- Front of a toy villa's porch: an open arcade with a gabled entrance at the right, joined back to the house at that end.
- Datum: outer front left corner on the base; x right, y back, z up, in mm.
- Base slots, 9.7 x 1.9: x 26.5, 59.5, 92.5 at y 1; x 143, y 16.5, running back.
- Terrace floor: underside z 53, 2 thick, ends at x 106; slots above the first three.
- Side wall: tab 10 high, 2 thick, at x 0–2, z 26, reaching forward past y 0.
- House wall: face y 29; slot 9.7 x 1.9 at x 143, z 26.
- Entrance roof: 2 thick, falls 50° from x 124.5, z 78; slots 16.5 down, y 1.
- A railing end behind y 2, on the left slope, needs a stop in front.
- Load: 10 N, spread along the terrace.
- Flat-packed, glueless; 100,000 yearly.

One blank of 2 mm foam board makes the arcade, the entrance gable and the return to the house. It is die-cut, with one scored fold at the right corner.

Three openings, each 25.5 mm wide, stand over pierced panels, with 7.5 mm posts between them. The three left posts total at least 26.7 mm of width, so 10 N gives 10 / (26.7 x 2) = 0.19 MPa, against about 0.3 MPa for crushing. A thumb over a single post would exceed that, so it needs a press test.

Tabs in the base and terrace floor are 2 mm long and end flush. The return's tab is 4.5 mm long and ties the porch to the house. An open notch at the left lines up the side wall.

The gable's tabs stand square to its 50° slopes. The left one is 3.5 mm long, and the 1.5 mm that shows is the railing's stop. The gable starts at x 106.5, 0.5 mm clear of the floor.

The part in CadQuery (millimetres):

```python
"""Porch front."""

from math import ceil, cos, radians, sin, tan
import cadquery as cq


T = 2
SLIT, HINGE, HINGE_PITCH = 0.1, 4, 20  # along the score a knife goes right through, between short hinges
FOLD_R = 2  # a score opens to a V; the machines fold no tighter than this inside radius
CORNER = FOLD_R + T
GRIP = 0.3
GAP = 0.5  # where an edge ends beside a piece that doesn't carry it
TAB = 10
FLUSH = T
PROUD = T + 2.5
LEAD_R, FLUSH_R, EDGE_R = 1.5, 0.5, 1  # corners of tabs; of flush tabs; of piercings
APEX_R = 3  # a gable's tip clears the roof's fold
STOREY = 53
PITCH = 50
PORCH_Y = -29
PORCH_W = 144
FRONT_PITCH, FRONT_OPENING = 33, 25.5
FRONT_BAYS = [26.5 + k * FRONT_PITCH for k in range(3)]
SILL, SHOULDER, LINTEL, BRACKET, BRACKET_R = 16.5, 44, 47.5, 4, 2
PIERCING, PIERCING_Z, PIERCING_PITCH = (6, 5.5), 8.5, 11
PORCH_TAB_Z = 26
FRONT_RETURN, FRONT_RETURN_POST, FRONT_RETURN_OPENING, RETURN_PIERCING = -PORCH_Y - CORNER, 1, 16, (9, 6)
ENTRANCE_X = 124.5
ENTRANCE_W = 24
ENTRANCE_APEX = 78
ENTRANCE_TAB = 16.5
HEX_Z, HEX_R = 62, 5
DECK_END = 106
RAIL_STOP = T + 1.5  # the entrance gable's left tab, which stands in front of the railing end on the roof
RIGHT = -90
UP = 0
DOWN = 180


# The walls are drawn lying flat, outer face up at z = 0, and then stood up.
def box(x0, y0, x1, y1):
    return cq.Workplane("XY", origin=(x0, y0, -T)).box(x1 - x0, y1 - y0, T, centered=False)


def tab(x, y, way, length):
    """A tab rooted at the place; its lead-in corners lie beyond the slot if it stands out."""
    return (
        box(-TAB / 2, 0, TAB / 2, length)
        .edges("|Z and >Y")
        .fillet(min(LEAD_R, max(FLUSH_R, length - T)))
        .rotate((0, 0, 0), (0, 0, 1), way)
        .translate((x, y, 0))
    )


def holes(places, size=PIERCING):
    return (
        cq.Workplane("XY", origin=(0, 0, -T))
        .pushPoints(places)
        .rect(*size)
        .extrude(T)
        .edges("|Z")
        .fillet(EDGE_R)
    )


def opening(x, width, sill=SILL):
    """A porch opening with a bracket in each top corner."""
    lower = box(x - width / 2, sill, x + width / 2, SHOULDER).edges("|Z and >Y").fillet(BRACKET_R)
    upper = (
        box(x + BRACKET - width / 2, SHOULDER, x + width / 2 - BRACKET, LINTEL)
        .edges("|Z and >Y")
        .fillet(BRACKET_R)
    )
    return lower.union(upper)


def gable(apex, pitch, left, right, foot):
    """A gable that reaches left and right of its apex and down to foot."""
    x, y = apex
    slope = tan(radians(pitch))
    return (
        cq.Workplane("XY", origin=(0, 0, -T))
        .polyline([(x, y), (x - left, y - left * slope), (x - left, foot), (x + right, foot), (x + right, y - right * slope)])
        .close()
        .extrude(T)
        .edges("|Z and >Y")
        .fillet(APEX_R)
    )


def fold(angle, length):
    """A slit fold about the z axis, starting on the x axis."""
    count = ceil(length / HINGE_PITCH)
    step = (length - HINGE) / count
    bend = (
        cq.Workplane("XZ")
        .moveTo(FOLD_R + T / 2, length / 2)
        .rect(T, length)
        .revolve(angle, (0, 0, 0), (0, 1, 0))
    )
    for k in range(count):
        slit = (
            cq.Workplane("XY", origin=(0, 0, k * step + HINGE))
            .box(CORNER + T, SLIT, step - HINGE, centered=(False, True, False))
            .rotate((0, 0, 0), (0, 0, 1), angle / 2)
        )
        bend = bend.cut(slit)
    return bend


end = PORCH_W - CORNER

# Front, with the entrance gable
front = box(0, 0, end, STOREY).union(
    gable((ENTRANCE_X, ENTRANCE_APEX), PITCH, ENTRANCE_X - DECK_END - GAP, end - ENTRANCE_X, STOREY)
)
# the gable's tabs stand square to the slopes, and lock the roof on
for side, length in ((-1, RAIL_STOP), (1, PROUD)):
    x = ENTRANCE_X + side * ENTRANCE_TAB * cos(radians(PITCH))
    y = ENTRANCE_APEX - ENTRANCE_TAB * sin(radians(PITCH))
    front = front.union(tab(x, y, -side * PITCH, length))
for x in FRONT_BAYS:
    front = (
        front.cut(opening(x, FRONT_OPENING))
        .cut(holes([(x + side * PIERCING_PITCH / 2, PIERCING_Z) for side in (-1, 1)]))
        .union(tab(x, 0, DOWN, FLUSH))
        .union(tab(x, STOREY, UP, FLUSH))
    )
# a slot that lies open in the upright edge
notch = box(-T, PORCH_TAB_Z - (TAB - GRIP) / 2, T, PORCH_TAB_Z + (TAB - GRIP) / 2)
window = cq.Workplane("XY", origin=(ENTRANCE_X, HEX_Z, -T)).polygon(6, 2 * HEX_R).extrude(T)
front = front.cut(opening(ENTRANCE_X, ENTRANCE_W, sill=0)).cut(notch).cut(window)
front = front.rotate((0, 0, 0), (1, 0, 0), 90)

# The short wall from the porch corner back to the house
middle = CORNER + FRONT_RETURN_POST + FRONT_RETURN_OPENING / 2
porch_return = (
    box(CORNER, 0, CORNER + FRONT_RETURN, STOREY)
    .cut(opening(middle, FRONT_RETURN_OPENING))
    .cut(holes([(middle, PIERCING_Z)], RETURN_PIERCING))
    .union(tab(CORNER + FRONT_RETURN / 2, 0, DOWN, FLUSH))
    .union(tab(-PORCH_Y, PORCH_TAB_Z, RIGHT, PROUD))  # into the house wall
    .rotate((0, 0, 0), (1, 0, 0), 90)
    .rotate((0, 0, 0), (0, 0, 1), 90)
    .translate((PORCH_W, 0, 0))
)

corner = fold(90, STOREY).rotate((0, 0, 0), (0, 0, 1), -90).translate((end, CORNER, 0))

result = front.union(corner).union(porch_return)
```
